A lock's handle swings 30° between two ears of a zinc hub, and this part is its axle. Along the axle, measured from the middle: the handle's two walls run from 5.2 to 8.9 mm each side, with 3.1 mm holes; the ears run from 9.4 to 13.5 mm each side, reamed to 3.0 mm. A torsion spring with a 3.3 mm bore is coiled round the middle. Nothing may stand out of the ears, and the axle must not work loose. It goes in from one side on a small hand press.

When someone forces the raised handle sideways, 12.6 N m passes from handle to hub, which puts about 0.7 kN across the axle at each ear. The air is dusty and sometimes damp. We need 60,000 a year.

With 0.7 kN at each ear, a 3 mm pin sees 700 / 7.07 = 99 MPa in shear. It also bends between wall and ear, so I choose 42CrMo4, hardened, with zinc plating against the damp.

The pin is 26 mm long, 1 mm less than the hub is wide at this height, so both ends stay below the ears' faces. For 3 mm at one end it has a straight knurl, 3.1 mm across. This bites into the 3.0 mm hole of one ear and holds the pin without a clip or riveting. The band is shorter than the ear is thick, so it never reaches the handle, which turns on the plain part. Both ends have chamfers of 0.2 mm. The plain end goes in first, and a taper 0.2 mm long leads the knurl into its ear.

Cold heading forms the thicker end from wire with no waste; then the pin is knurled and hardened.

CAD program (CadQuery, mm):

```python
"""Hinge pin, along z. Its knurled end lies at z = 0, whereas the brief measures from the middle."""

import cadquery as cq

EDGE = 0.2
PIN_D = 3
HINGE_PIN_L = 26
KNURL_D, KNURL_L = PIN_D + 0.1, 3  # across the knurl, and its length


def knurled_profile(length):
    """The first end of the pin has a straight knurl, which bites into its hole; drawn as a plain band."""
    band, r = KNURL_D / 2, PIN_D / 2
    return [(0, 0), (band - EDGE, 0), (band, EDGE), (band, KNURL_L), (r, KNURL_L + EDGE), (r, length - EDGE), (r - EDGE, length), (0, length)]


profile = knurled_profile(HINGE_PIN_L)

result = cq.Workplane("XZ").polyline(profile).close().revolve(360, (0, 0, 0), (0, 1, 0))
```
